- Links the yaw and roll motors of a drone's camera gimbal.
- Datum: centre of the yaw rotor's lower face; y rearward, z up, in mm.
- Both motors: 19 diameter, 8 long, 4 bore, M2 threads 6 either side of the axis on each face.
- Yaw: a fixed ring starts 0.5 above the datum, with a stop slot from radius 10 to 12.1, 2.3 deep, reaching 137° each way from +y. Travel ±125°.
- Roll: axis along y at z = −24, rotor's front face at y = 14, stator behind. The next arm's stop lug, radius 9.7 to 11.2 and 24° wide, hangs lowest and reaches 4 behind that face. Travel ±40°.
- The camera head, a 25 barrel from x = −22 to 21, is centred at y = −12, z = −24 and rolls freely.
- Cable plugs, 3 × 1, pass end first from the yaw bore to the roll motor's back.
- Torque 0.01 N m; load about 50 g. 100 a year.

Housing, cable way and stops in one light piece suit laser-sintered PA12.

A disc 21 mm across and 3 mm thick screws to the yaw rotor with countersunk M2 screws. Its lower edge is bevelled by 2 mm to clear the rolling head. Behind it, two webs 8 mm deep stand either side of a 5 mm gap for the cables and join the neck above the roll motor.

The roll housing is 25 mm outside with a 20 mm bore. It starts 2 mm behind the rotor's face, so the rotor stays free. A 2 mm wall carries the stator, and the space behind it lets the cables turn into the motor's bore. That space is open at the back for assembly, with a pilot for a cover's screw.

On top a lug, 24° wide, stands 2.5 mm up and so enters the fixed slot by 2 mm. At the bottom of the housing an arc slot takes the next arm's lug and stops it at ±40°. The cables therefore cannot wind up.

The model, in CadQuery:

```python
"""Yaw arm. The origin is the middle of the yaw rotor's face."""

import math
import cadquery as cq

PLATE_T = 2
SMALL_PILOT = 1.3
RAIL_Z = 199
NOSE_DROP = 13
BAR_Z = RAIL_Z - NOSE_DROP - PLATE_T
DAMPER_H = 9
SERVO_H = 8
SERVO_SCREW = 6
SERVO_BORE = 4
SERVO_CLEAR, SERVO_SINK = 2.2, 4.52  # for its standard M2 countersunk screws
BARREL_D = 25
SERVO_ROOM = 20
SERVO_WALL = 2
DISC_D = 21
DISC_T = 3
NECK_W = 13
SEAT_Z = BAR_Z + PLATE_T - DAMPER_H - PLATE_T  # underside of the gimbal base
YAW_Y, YAW_Z = -183, SEAT_Z - SERVO_H  # the axis passes through the centre of mass of all that it turns
ROLL_Y, ROLL_Z = -169, 143  # face of the roll motor's rotor
ROTOR_SHOWS = 2
ROLL_CUP = 12.5
YAW_WAY = 6.3
LEAD_HOLE = 3.5
ROLL_RANGE = (-40, 40)
LUG_R, LUG_ANGLE, LUG_DEPTH, LUG_PLAY = (9.7, 11.2), 24, 2, 0.3  # each axis has a lug in an arc slot inside its motor's housing
COVER_SCREW = 2.3  # under the yaw rotor
DISC_BEVEL, BRIDGE_H, BRIDGE_WAY = 2, 8, 5  # the yaw arm's disc clears the rolling head; two webs beside the leads tie it to the neck


def turned(x, y, angle):
    c, s = math.cos(math.radians(angle)), math.sin(math.radians(angle))
    return (x * c - y * s, x * s + y * c)


def sector(plane, radii, start, end):
    """A piece of a ring between two bearings."""
    inner, outer = radii
    middle = (start + end) / 2
    return (
        cq.Workplane(plane)
        .moveTo(*turned(outer, 0, start))
        .threePointArc(turned(outer, 0, middle), turned(outer, 0, end))
        .lineTo(*turned(inner, 0, end))
        .threePointArc(turned(inner, 0, middle), turned(inner, 0, start))
        .close()
    )


def servo_holes(body, plane, wall, lead=None, way=SERVO_BORE + 1):
    """What a gimbal motor needs in a wall under the plane: two countersunk holes on the x axis, a way for the bundle, and one for a stator's lead."""
    body = body.copyWorkplane(cq.Workplane(plane)).pushPoints([(0, 0)]).hole(way, wall)
    if lead:
        body = body.pushPoints([(0, SERVO_SCREW)]).hole(lead, wall)
    return body.pushPoints([(SERVO_SCREW, 0), (-SERVO_SCREW, 0)]).cskHole(SERVO_CLEAR, SERVO_SINK, 90, wall)


def stop_lug(plane, bearing):
    return sector(plane, LUG_R, bearing - LUG_ANGLE / 2, bearing + LUG_ANGLE / 2)


def stop_slot(plane, bearing, travel, radii=(LUG_R[0] - LUG_PLAY, LUG_R[1] + LUG_PLAY)):
    """The lug at that bearing meets the slot's ends at the ends of its travel."""
    return sector(plane, radii, bearing + min(travel) - LUG_ANGLE / 2, bearing + max(travel) + LUG_ANGLE / 2)


def yaw_arm_housing(plane):
    """The roll motor's housing and the neck above it, seen along the roll axis."""
    drop = YAW_Z - ROLL_Z
    neck = (
        cq.Workplane(plane)
        .polyline([(-DISC_D / 2, 5), (DISC_D / 2, 5), (NECK_W / 2, drop - 6), (NECK_W / 2, drop), (-NECK_W / 2, drop), (-NECK_W / 2, drop - 6)])
        .close()
        .extrude(ROLL_CUP)
    )
    return cq.Workplane(plane).circle(BARREL_D / 2).extrude(ROLL_CUP).union(neck)


drop, reach, r = YAW_Z - ROLL_Z, ROLL_Y - YAW_Y + ROTOR_SHOWS, DISC_D / 2
floor = SERVO_H - ROTOR_SHOWS + SERVO_WALL
mouth = cq.Plane((0, reach, -drop), (-1, 0, 0), (0, 1, 0))
back = cq.Plane((0, reach + floor, -drop), (-1, 0, 0), (0, 1, 0))
underside = cq.Plane((0, 0, -DISC_T), (1, 0, 0), (0, 0, -1))

arm = (
    cq.Workplane("XZ")
    .polyline([(0, 0), (0, -DISC_T), (r - DISC_BEVEL, -DISC_T), (r, DISC_BEVEL - DISC_T), (r, 0)])
    .close()
    .revolve(360, (0, 0, 0), (0, 1, 0))
)
bridge = (
    cq.Workplane("YZ")
    .polyline([(0, 0), (0, -DISC_T), (DISC_T, -DISC_T), (r, -BRIDGE_H), (reach, -BRIDGE_H), (reach, 0)])
    .close()
    .extrude(NECK_W / 2, both=True)
)
arm = arm.union(bridge)
arm = arm.cut(cq.Workplane(underside).rect(BRIDGE_WAY, 2 * reach).extrude(BRIDGE_H))
arm = arm.union(yaw_arm_housing(mouth))
arm = arm.union(stop_lug(cq.Plane.named("XY"), 90).extrude(0.5 + LUG_DEPTH))
arm = arm.cut(stop_slot(mouth, -90, ROLL_RANGE).extrude(LUG_DEPTH + LUG_PLAY))

arm = arm.cut(cq.Workplane(mouth).circle(SERVO_ROOM / 2).extrude(SERVO_H - ROTOR_SHOWS))
arm = arm.cut(cq.Workplane(mouth).center(0, drop - YAW_WAY).circle(SERVO_BORE / 2).extrude(ROLL_CUP))  # cable way

arm = arm.cut(cq.Workplane(back).circle(SERVO_ROOM / 2).extrude(ROLL_CUP))
arm = arm.cut(cq.Workplane(back).box(4, drop - 2 * COVER_SCREW, ROLL_CUP, centered=(True, False, False)))
arm = servo_holes(arm, back, SERVO_WALL, lead=LEAD_HOLE)
arm = arm.cut(cq.Workplane(back).center(0, drop - COVER_SCREW).circle(SMALL_PILOT / 2).extrude(ROLL_CUP))  # pilot for the cover's screw

arm = servo_holes(arm, underside, DISC_T)

result = arm
```
